- Needed: 4,000 a year, two per robot, to join a gearmotor's shaft to a track drive wheel.
- Distances run outward along the shaft from the motor's face, in mm.
- Shaft: 4 across, ends at 12. A flat, 3.5 over the section, runs from 4 to 12. The motor's boss ends at 2.5.
- Wheel: two discs, each 2 thick, with inner faces at 13.5 and 28.5. The inner one has a hexagonal hole 12.2 across flats; the outer one a plain 3.2 hole for an M3 × 6 screw.
- Three posts, 4.7 across flats, join the discs on an 18 circle, opposite the hexagon's flats.
- The wheel must sit at its right distance without a gauge.
- Stall torque 0.25 N m; up to 64 N across the shaft at 22.
- Must come off with hand tools.

Hexagon bar, 12 mm across flats, already has the shape that the inner disc needs. Turning adds the neck, the bore and the end thread. Brass C360 cuts freely and takes small threads well.

The piece is 24 mm long, from 4.5 to 28.5, so the outer disc seats on its end face. The hexagon, 15 mm long, passes through the inner disc and clears the posts by 0.65 mm.

The bore is 4 mm wide, flat-bottomed and 7.5 mm deep. It stops on the shaft's end, and that sets the wheel's place.

A radial M3 thread, 4 mm from the neck's end, puts a screw on the flat. At stall the edge of its 2.4 mm tip takes 0.25 N m / 1.2 mm = 210 N. The 10 mm neck leaves a 3 mm wall, six turns of thread. The outer end is tapped 6 mm deep; the wheel's screw uses 4 mm of that.

The part in FreeCAD (millimetres):

```python
"""Coupling. Neck at z = 0, bored for a 4 mm motor shaft; the outer disc is screwed to the far end."""

import math

import FreeCAD as App
import Part
from FreeCAD import Vector

M3 = 3
M3_CORE = 2.5
WASHER_T = 0.5
WHEEL_POST = 13
AXLE_POST = 10
SHEET = 2
FLANGE_W = 0.8
FLANGE_GAP = 0.2  # beside the bearing flange of the idler, the track's other wheel, with which this one must line up
HEX_AF = 12
NECK_D = 10
NECK_L = 9
GRUB_AT = 4
HEX_L = WHEEL_POST + SHEET
END_THREAD, END_DRILL = 6, 8.5
SHAFT_D = 4
SHAFT_L = 12
BOX_W = 96
WALL_IN, POST_END = BOX_W / 2 - SHEET, BOX_W / 2 + WASHER_T + AXLE_POST
INNER_DISC_X = POST_END + FLANGE_W + FLANGE_GAP
NECK_X = INNER_DISC_X - NECK_L
BORE_DEPTH = WALL_IN + SHAFT_L - NECK_X  # the coupling stops on the shaft's end, its wheel in line with the idler
EDGE_BREAK, HEX_END_D = 0.4, 12.8
COUPLING_L = NECK_L + HEX_L


def drill_point(d):
    """Length of the cone of a 118 degree drill."""
    return d / 2 / math.tan(math.radians(59))


hex_r = HEX_AF / 2 / math.cos(math.radians(30))
corners = [Vector(hex_r * math.cos(math.radians(60 * i)), hex_r * math.sin(math.radians(60 * i)), 0) for i in range(6)]
hexagon = Part.Face(Part.makePolygon(corners + corners[:1]))
coupling = hexagon.extrude(Vector(0, 0, COUPLING_L))

over = HEX_AF / 2 + 2
profile = [(0, BORE_DEPTH), (SHAFT_D / 2, BORE_DEPTH), (SHAFT_D / 2, EDGE_BREAK), (SHAFT_D / 2 + EDGE_BREAK, 0),
           (NECK_D / 2 - EDGE_BREAK, 0), (NECK_D / 2, EDGE_BREAK), (NECK_D / 2, NECK_L), (over, NECK_L),
           (over, COUPLING_L - over + HEX_END_D / 2), (HEX_END_D / 2, COUPLING_L),
           (M3 / 2, COUPLING_L), (M3 / 2, COUPLING_L - END_THREAD), (M3_CORE / 2, COUPLING_L - END_THREAD),
           (M3_CORE / 2, COUPLING_L - END_DRILL), (0, COUPLING_L - END_DRILL - drill_point(M3_CORE))]
points = [Vector(0, r, z) for r, z in profile]
turned = Part.Face(Part.makePolygon(points + points[:1])).revolve(Vector(0, 0, 0), Vector(0, 0, 1), 360)
coupling = coupling.common(turned)

grub_hole = Part.makeCylinder(M3 / 2, NECK_D, Vector(0, 0, GRUB_AT), Vector(0, -1, 0))
coupling = coupling.cut(grub_hole).removeSplitter()

result = coupling
Part.show(result)
```
